This pinion belongs to the third of four double gears in a servo. It turns on a fixed pin together with its wheel. Heights start at that wheel's underside.

- Own wheel: 0.9 mm thick, its hole shaped to ten module 0.3 teeth, 3.29 mm over the tips; pressed on from below.
- Driven wheel: 26 teeth, module 0.3, 25°, shift −0.4, 5.4 mm away, from 1.1 to 2.6 mm.
- Pin: Ø0.99, hardened, with a Ø2.8 collar facing down at 3.9 mm.
- Below, the gear rests on another gear's end face at −0.12 mm, Ø1.9 at its tooth roots.
- End float 0.02 mm at each thrust face; little tilt.
- 70 N on the teeth at stall, up to 1,040 rpm, in grease.
- A pressed wheel may close the bore by 0.01 mm.

Yearly need: 5,000.

Two thrust faces about 4 mm apart set this part's length. A Ø1.74 hub reaches 0.1 mm below the wheel, and a Ø2.34 column rises to 3.88 mm, just under the collar. The bore runs through both, so a long bearing length keeps the gear from tilting. Both hubs are thinner than the 2.49 mm tooth roots, so the hob runs out freely over them.

The ten teeth are turned down to 3.3 mm over the lowest 0.9 mm, as a seat for the wheel: tips grip, tooth shapes drive. Full teeth then reach 2.7 mm and overlap the driven wheel at both faces.

With 70 N on 1.5 mm of face, the load is 156 MPa over width times module, so I use case-hardened 16MnCr5. The bore, 1.01 mm to allow for the squeeze, leaves a 0.74 mm rim. Hardening can distort it by as much as its 0.01 mm of play on the pin, so it is honed to size afterwards; seat and ends are then ground true to it.

The model, in build123d:

```python
"""Pinion 3."""

from math import acos, cos, degrees, pi, radians, sin, tan
from build123d import *

MODULE = 0.3
PRESSURE_ANGLE, SHIFT, BACKLASH = 25, 0.4, 0.008  # pinions are shifted out, wheels in; backlash for each pinion
ROOT_FILLET, TOPPING = 0.4 * MODULE, 0.08
PINION_TEETH = {1: 7, 2: 8, 3: 10, 4: 10, 5: 10}
FACE_W = {1: 0.6, 2: 0.6, 3: 0.9, 4: 1.5, 5: 3.3}
FIRST_LEVEL, LEVEL_GAP, END_FLOAT = -0.3, 0.2, 0.02  # float at each thrust face; at worst 0.12 stays between two wheels
LEVEL = {mesh: FIRST_LEVEL + sum(FACE_W[k] + LEVEL_GAP for k in range(1, mesh)) for mesh in FACE_W}  # over the deck
BORE_A, BORE_B, GEAR_PLAY = 1, 1.6, 0.01  # the play comes off pin and shaft; with the teeth's, 0.9 degrees at the output
BORE_CLOSURE = 0.01  # a pinion's bore is sized so much over, since its wheel squeezes it
GEAR_BORE = {1: BORE_A + BORE_CLOSURE, 2: BORE_B + BORE_CLOSURE, 3: BORE_A + BORE_CLOSURE}
HUB_H, HUB_RELIEF, LEAD_IN, SHOULDER_R = 0.1, 0.15, 0.1, 0.1
PIN_COLLAR_H = 0.3
BUSH_L = 2
BUSH_END_ROOM = 0.1
SHIM_T = 0.1
CEILING = LEVEL[5] + FACE_W[5] + HUB_H
BOSS_Z = 5.5
PIN_SHOULDER = BOSS_Z - PIN_COLLAR_H  # over the deck
BUSH_TOP = LEVEL[2] - END_FLOAT - SHIM_T
FROM_BELOW = (Align.CENTER, Align.CENTER, Align.MIN)
FROM_ABOVE = (Align.CENTER, Align.CENTER, Align.MAX)


def polar(radius, angle):
    return radius * cos(radians(angle)), radius * sin(radians(angle))


def root_d(teeth, shift):
    return MODULE * (teeth + 2 * shift - 2.5)


def pinion_d(mesh):
    """Pinions are turned under their full tip circle, which keeps a land on each tooth."""
    return MODULE * (PINION_TEETH[mesh] + 2 * SHIFT + 2) - TOPPING


def seat_d(gear):
    """Where it carries its wheel, a pinion's teeth are turned down to this."""
    return MODULE * (PINION_TEETH[gear + 1] + 1)


def hub_d(gear):
    """A thrust hub that clears the wheel which this gear's pinion drives."""
    return root_d(PINION_TEETH[gear + 1], SHIFT) - HUB_RELIEF


def pinion_top(gear):
    """The end of a pinion's teeth, over the underside of its wheel."""
    over = {1: LEVEL_GAP - HUB_H - END_FLOAT, 2: LEVEL_GAP - HUB_H - END_FLOAT, 3: HUB_H, 4: 0}[gear]
    return LEVEL[gear + 1] + FACE_W[gear + 1] + over - LEVEL[gear]


def thrust_top(gear):
    """A gear's upper thrust face, over the underside of its wheel: gear 3 reaches the pin's collar, gear 4 the upper bush."""
    return pinion_top(gear) if gear < 3 else {3: PIN_SHOULDER, 4: CEILING}[gear] - END_FLOAT - LEVEL[gear]


def journal_ends():
    """The two ends of the fourth pinion's shaft, from the underside of its wheel."""
    return BUSH_TOP - BUSH_L + BUSH_END_ROOM - LEVEL[4], CEILING + BUSH_L - BUSH_END_ROOM - LEVEL[4]


def flank(teeth, shift, inner_d, outer_d, thinning):
    """Radius and half angle of an involute tooth, from foot to tip."""
    pressure = radians(PRESSURE_ANGLE)
    base_r = MODULE * teeth / 2 * cos(pressure)
    at_base = (pi / 2 + 2 * shift * tan(pressure) - thinning / MODULE) / teeth + tan(pressure) - pressure
    radii = [(inner_d + (outer_d - inner_d) * k / 6) / 2 for k in range(7)]
    rolls = [acos(min(1, base_r / radius)) for radius in radii]
    return [(radius, degrees(at_base - tan(roll) + roll)) for radius, roll in zip(radii, rolls)]


def toothed(teeth, shift, inner_d, outer_d, thinning=BACKLASH, root_fillet=ROOT_FILLET):
    """The outline of a spur gear, with a tooth on +x and a full round in each root."""
    points = flank(teeth, shift, inner_d + 2 * root_fillet, outer_d, thinning)
    pitch = 360 / teeth
    with BuildSketch() as outline:
        with BuildLine():
            for middle in (k * pitch for k in range(teeth)):
                rising = Spline([polar(radius, middle - half) for radius, half in points])
                falling = Spline([polar(radius, middle + half) for radius, half in reversed(points)])
                ThreePointArc(rising @ 1, polar(outer_d / 2, middle), falling @ 0)
                ThreePointArc(falling @ 1, polar(inner_d / 2, middle + pitch / 2), polar(points[0][0], middle + pitch - points[0][1]))
        make_face()
    return outline.sketch


def pinion_outline(mesh, tip_d):
    return toothed(PINION_TEETH[mesh], SHIFT, root_d(PINION_TEETH[mesh], SHIFT), tip_d)


gear = 3

with BuildPart() as part:
    extrude(pinion_outline(gear + 1, pinion_d(gear + 1)), pinion_top(gear), dir=(0, 0, 1))
    with BuildSketch(Plane.XZ):
        seat_r, clear_r = seat_d(gear) / 2, pinion_d(gear + 1)
        Polygon((seat_r - LEAD_IN, 0), (clear_r, 0), (clear_r, FACE_W[gear]), (seat_r, FACE_W[gear]), (seat_r, LEAD_IN), align=None)
    revolve(axis=Axis.Z, mode=Mode.SUBTRACT)
    if gear > 2:  # it stands on the pinion two meshes before it
        Cylinder(hub_d(gear - 2) / 2, HUB_H, align=FROM_ABOVE)
        Cylinder(hub_d(gear) / 2, thrust_top(gear), align=FROM_BELOW)
    if gear in GEAR_BORE:
        Hole(GEAR_BORE[gear] / 2)
        with Locations((0, 0, thrust_top(gear))):
            CounterSinkHole(GEAR_BORE[gear] / 2, GEAR_BORE[gear] / 2 + LEAD_IN, FACE_W[gear], 90)
    else:  # the most loaded pinion is solid, and cut on its own shaft
        low, high = journal_ends()
        with Locations((0, 0, low)):
            Cylinder((BORE_B - GEAR_PLAY) / 2, high - low, align=FROM_BELOW)
        rims = part.edges().filter_by(GeomType.CIRCLE).filter_by(lambda edge: edge.is_closed and edge.radius < BORE_B / 2).sort_by(Axis.Z)
        fillet(rims[1:-1], SHOULDER_R)
        chamfer(part.edges().group_by(Axis.Z)[0] + part.edges().group_by(Axis.Z)[-1], LEAD_IN)

result = part.part
```
